Near the top of a robot's mast, this part holds an emergency stop button that faces up. The mast's flat side has two M5 threads, 38 and 52 mm below its top edge, on a vertical line 9 mm from its corner. The button needs a 22.5 mm hole; its base is 30 mm wide, its head 38 mm, and a lock nut 27 mm across flats goes underneath. Its seat should lie 20 mm below the mast's top, with at least 25 mm between head and mast for fingers. People hit it or lean on it with 150 N. It is outdoors all year; 120 are needed.

An L folded from one piece of 304 sheet does the job: one leg on the mast, the other level for the button. At 120 a year, laser and one bend need no tool of their own.

The button's centre is 50 mm from the mast, which leaves 31 mm beside the head. 150 N there makes 7.5 Nm at the mast's face. On a strip 34 mm wide and 3.42 mm thick, less the 5.5 mm hole of the upper screw, that is 135 MPa, below the yield of about 205.

The screw holes lie 18 and 32 mm below the top face, and the leg ends 8 mm past the lower one. The level leg ends in a 17 mm radius about the button, which supports its whole base and leaves no corner to catch a sleeve. The leg on the mast is 17 mm wide to each side of the screws, so one of its lower corners stands 8 mm past the mast's corner, and would catch a sleeve if it were square. Both are rounded to 8 mm, so that the curve takes up all that stands out.

CAD program (FreeCAD, mm):

```python
"""Stop bracket, drawn upside down: z runs down from its top face, and x out from the mast."""

import math

import FreeCAD as App
import Part
from FreeCAD import Vector

HEAVY = 3.42
CLEAR = {3: 3.4, 4: 4.5, 5: 5.5, 6: 6.6, 8: 9}
X = Vector(1, 0, 0)
Z = Vector(0, 0, 1)
DEVICE_HOLE = 22.5  # IEC 60947-5-1 panel hole
MAST_STOP, MAST_STOP_W, MAST_STOP_HOLES = (30, 50, 1030), 34, (18, 32)  # it faces up beside the mast's head
UPRIGHT_BEND = 4.5


def drill(shape, points, way, d, depth):
    return shape.cut([Part.makeCylinder(d / 2, depth, Vector(*p), way) for p in points])


def button_bracket(reach, leg, width, t, r):
    """A folded L with a round nose about the button's hole."""
    section = angle_section(reach, leg, t, r)
    section.translate(Vector(0, -width / 2, 0))
    bracket = section.extrude(Vector(0, width, 0))
    centre = Vector(reach, 0, 0)
    nose = Part.makeCylinder(width / 2, t, centre, Z, 180)
    nose.rotate(centre, Z, -90)
    bracket = bracket.fuse(nose).removeSplitter()
    return drill(bracket, [(reach, 0, -1)], Z, DEVICE_HOLE, t + 2)


def angle_section(a, b, t, r):
    """The section of a folded L with its outer corner at the origin."""
    c = r + t  # both bends turn about (c, c)
    outer = c - c * math.sqrt(0.5)
    inner = c - r * math.sqrt(0.5)
    edges = [
        Part.LineSegment(Vector(c, 0, 0), Vector(a, 0, 0)),
        Part.LineSegment(Vector(a, 0, 0), Vector(a, 0, t)),
        Part.LineSegment(Vector(a, 0, t), Vector(c, 0, t)),
        Part.Arc(Vector(c, 0, t), Vector(inner, 0, inner), Vector(t, 0, c)),
        Part.LineSegment(Vector(t, 0, c), Vector(t, 0, b)),
        Part.LineSegment(Vector(t, 0, b), Vector(0, 0, b)),
        Part.LineSegment(Vector(0, 0, b), Vector(0, 0, c)),
        Part.Arc(Vector(0, 0, c), Vector(outer, 0, outer), Vector(c, 0, 0)),
    ]
    return Part.Face(Part.Wire([e.toShape() for e in edges]))


leg = MAST_STOP_HOLES[1] + 8
bracket = button_bracket(MAST_STOP[1], leg, MAST_STOP_W, HEAVY, UPRIGHT_BEND)
bracket = drill(bracket, [(0, 0, z) for z in MAST_STOP_HOLES], X, CLEAR[5], HEAVY)
corners = [
    e for e in bracket.Edges
    if e.CenterOfMass.z > leg - 0.01 and abs(e.CenterOfMass.y) > MAST_STOP_W / 2 - 0.01
]
bracket = bracket.makeFillet(8, corners)  # the leg's lower corners, one of which stands past the mast

result = bracket
Part.show(result)
```
